Needed 300 times a year, this part carries the hand lever valve that tilts a slab lifter. With the middle of the valve's underside as datum, x outward and y to the rear, the valve is 35 x 76 mm and takes M4 screws from above at (-11, -30), (11, 0) and (-11, 30), which reach 7 mm below it. The aluminium block underneath spans x -52 to 22 and y -35 to 8, and sends two M6 screws up at (-29, -20) and (-29, -2) that stand 6 mm out of it. A fitting 17 mm across flats leaves the valve's inner side 11.5 mm up, over the rear one of those screws; loads are finger forces, and the place is wet.

The valve's rear screw lies 22 mm behind the block, so something has to bridge from one to the other. A flat plate does it, fixed from below and tapped for the valve from above.

It is 7.94 mm thick because of the screws. The M4 screws reach 7 mm into it and the M6 screws 6 mm, so both find good thread, and neither comes out at the far side. That matters on top, where the fitting's hexagon passes less than 2 mm above the plate.

In plan it measures 60 x 70 mm with 3 mm corners. It starts flush with the block's front and runs 27 mm past its back, to take in the rear screw. Aluminium 6061-T6 is strong enough for finger loads and doesn't rust. The laser cuts the outline. The holes for the threads are drilled, 3.3 mm for M4 and 5 mm for M6, because the smaller is less than half as wide as the plate is thick, too narrow for a clean laser cut.

The part in build123d (millimetres):

```python
"""Lever plate. Its origin lies under the middle of the tilt valve, on the plate's underside; the valve sits at z = 7.94."""

from build123d import *

PLATE_8 = 7.94
RIGHT = (1, 0, 0)
BACK = (0, 1, 0)
UP = (0, 0, 1)
STAY_X = 139
BLOCK_OUT = 190
FRONT_BLOCK = (-838, -795)
FRONT_SCREWS = (-823, -805)
TILT_VALVE_X = 168
TILT_VALVE_Y = -803
TILT_VALVE_SCREWS = ((-11, -30), (11, 0), (-11, 30))  # beside the spool


def at(point, way=UP, across=None):
    """A place whose z axis points along way, and whose x axis along across."""
    return Location(Plane(origin=point, z_dir=way, x_dir=across or (BACK if way[0] else RIGHT)))


def boss(d, start, way, length, mode=Mode.ADD):
    with Locations(at(start, way)):
        Cylinder(d / 2, length, align=(Align.CENTER, Align.CENTER, Align.MIN), mode=mode)


def drill(d, start, way, depth):
    boss(d, start, way, depth, Mode.SUBTRACT)


def slab(w, h, r, z0, z1, mode=Mode.ADD, plane=Plane.XY, centre=(0, 0)):
    with BuildSketch(plane.offset(z0)) as outline, Locations(centre):
        RectangleRounded(w, h, r)
    extrude(outline.sketch, z1 - z0, dir=plane.z_dir, mode=mode)


inner = STAY_X - 12
with BuildPart() as p:
    slab(BLOCK_OUT - 3 - inner, 2 * (TILT_VALVE_Y - FRONT_BLOCK[0]), 3, 0, PLATE_8, centre=((BLOCK_OUT - 3 + inner) / 2 - TILT_VALVE_X, 0))
    for y in FRONT_SCREWS:
        drill(6, (STAY_X - TILT_VALVE_X, y - TILT_VALVE_Y, 0), UP, PLATE_8)
    for x, y in TILT_VALVE_SCREWS:
        drill(4, (x, y, 0), UP, PLATE_8)

result = p.part
```
